A sensor boom hangs well below the lift that moves it, and one arm on each side of the robot's truss makes the link. Datum is the middle of the lift's table, X across it and Z up. The table is 160 mm square, with four M8 threads on 40 x 90 mm (X by Z). The boom's shoe presses against the arm's lower end at Z = -1,385, with two M8 screws from below at X = ±20. Stations also bolt tools to the arm with a row of three M8 bolts, 20 mm apart, at Z = -1,349. Each arm may have to carry 450 N, and when the carriage brakes hard the boom swings along X with up to 250 N m at the table. It works in rain; four arms a year.

A long straight arm with threads in its end suits slotted aluminium profile: bought in bars, sawn, drilled and tapped, with nothing to weld.

Braking bends the arm along X, so I use the 80 x 40 mm section with its 80 mm side that way. Its two cores lie 40 mm apart, exactly where the shoe's screws come. They are tapped M8, 24 mm deep.

The length is 1,465 mm: 1,385 mm down to the shoe and 80 mm up, level with the table's top edge. The four 9 mm holes on 40 x 90 mm are centred 80 mm below the upper end. They run down the middle of the slots, so the heads need thick washers that bridge the lips.

Three more 9 mm holes, 36 mm above the foot, take the tools' bolts. They lie above the tapped cores. The outer two cross the slots, and the middle one crosses a hollow behind walls of only 2.5 mm, which a bare head would dent. Thick M8 washers are 23 mm wide and don't fit 20 mm apart, so one steel strip of 80 x 20 x 5 mm with three 9 mm holes goes under all three, on the side away from the tool. It is as long as the arm is wide, so that it bridges the outer lips too.

The part in CadQuery (millimetres):

```python
"""Lift hanger. Its foot lies on z = 0, which is 1385 below the middle of the lift's table."""

import cadquery as cq

SLIDE_L = 160
TABLE_BOLTS = (40, 90)
CELL, SLOT_W, SLOT_LIP, SLOT_IN, SLOT_DEPTH, CORE_D = 40, 8.2, 4.3, 20, 12.2, 6.8  # 40 mm slot-8 profile
HANGER_L = 1465
HANGER_HOLES_Z = 36  # a row of three through its foot, for tools that bolt to the hanger
PASS = {3: 3.4, 4: 4.5, 5: 5.5, 6: 6.6, 8: 9, 10: 11, 12: 13}


def four(across, along, x=0, y=0):
    """The corners of a rectangle about (x, y)."""
    return [(x + i * across / 2, y + j * along / 2) for i in (-1, 1) for j in (-1, 1)]


def slotted_profile(length):
    """40 mm profile with 8 mm slots, two cells wide."""
    middles = [(-CELL / 2, 0), (CELL / 2, 0)]
    lip, floor = CELL / 2 - SLOT_LIP, CELL / 2 - SLOT_DEPTH
    side = [(SLOT_W / 2, CELL / 2), (SLOT_W / 2, lip), (SLOT_IN / 2, lip), (SLOT_IN / 2, lip - 2.5), (floor - 3.2, floor)]
    slot = cq.Workplane("XY").polyline(side + [(-x, y) for x, y in reversed(side)]).close().extrude(length)

    profile = cq.Workplane("XY").rect(2 * CELL, CELL).extrude(length).edges("|Z").fillet(3)
    for x, turn in [(-CELL / 2, 0), (-CELL / 2, 90), (-CELL / 2, 180), (CELL / 2, 0), (CELL / 2, -90), (CELL / 2, 180)]:
        profile = profile.cut(slot.rotate((0, 0, 0), (0, 0, 1), turn).translate((x, 0, 0)))

    cores = cq.Workplane("XY").pushPoints(middles).circle(CORE_D / 2).extrude(length)
    corners = (
        cq.Workplane("XY")
        .pushPoints(four(2 * CELL - 10.4, CELL - 10.4))
        .rect(6, 6)
        .extrude(length)
        .edges("|Z")
        .fillet(1)
    )

    hollow = [(CELL / 2 - y, x) for x, y in side[:2:-1]] + [(CELL / 2 - lip + 2.5, lip + 1.8)]
    hollow = [(x, -y) for x, y in reversed(hollow)] + hollow
    middle = cq.Workplane("XY").polyline(hollow + [(-x, -y) for x, y in hollow]).close().extrude(length)

    return profile.cut(cores).cut(corners).cut(middle)


CORE_TAP = 24

cross_holes = (
    cq.Workplane("XZ", origin=(0, CELL / 2, 0))
    .pushPoints(four(*TABLE_BOLTS, 0, HANGER_L - SLIDE_L / 2))
    .circle(PASS[8] / 2)
    .pushPoints([(k * CELL / 2, HANGER_HOLES_Z) for k in (-1, 0, 1)])
    .circle(PASS[8] / 2)
    .extrude(CELL)
)
core_holes = cq.Workplane("XY").pushPoints([(-CELL / 2, 0), (CELL / 2, 0)]).circle(8 / 2).extrude(CORE_TAP)

hanger = slotted_profile(HANGER_L).cut(cross_holes).cut(core_holes)

result = hanger
```
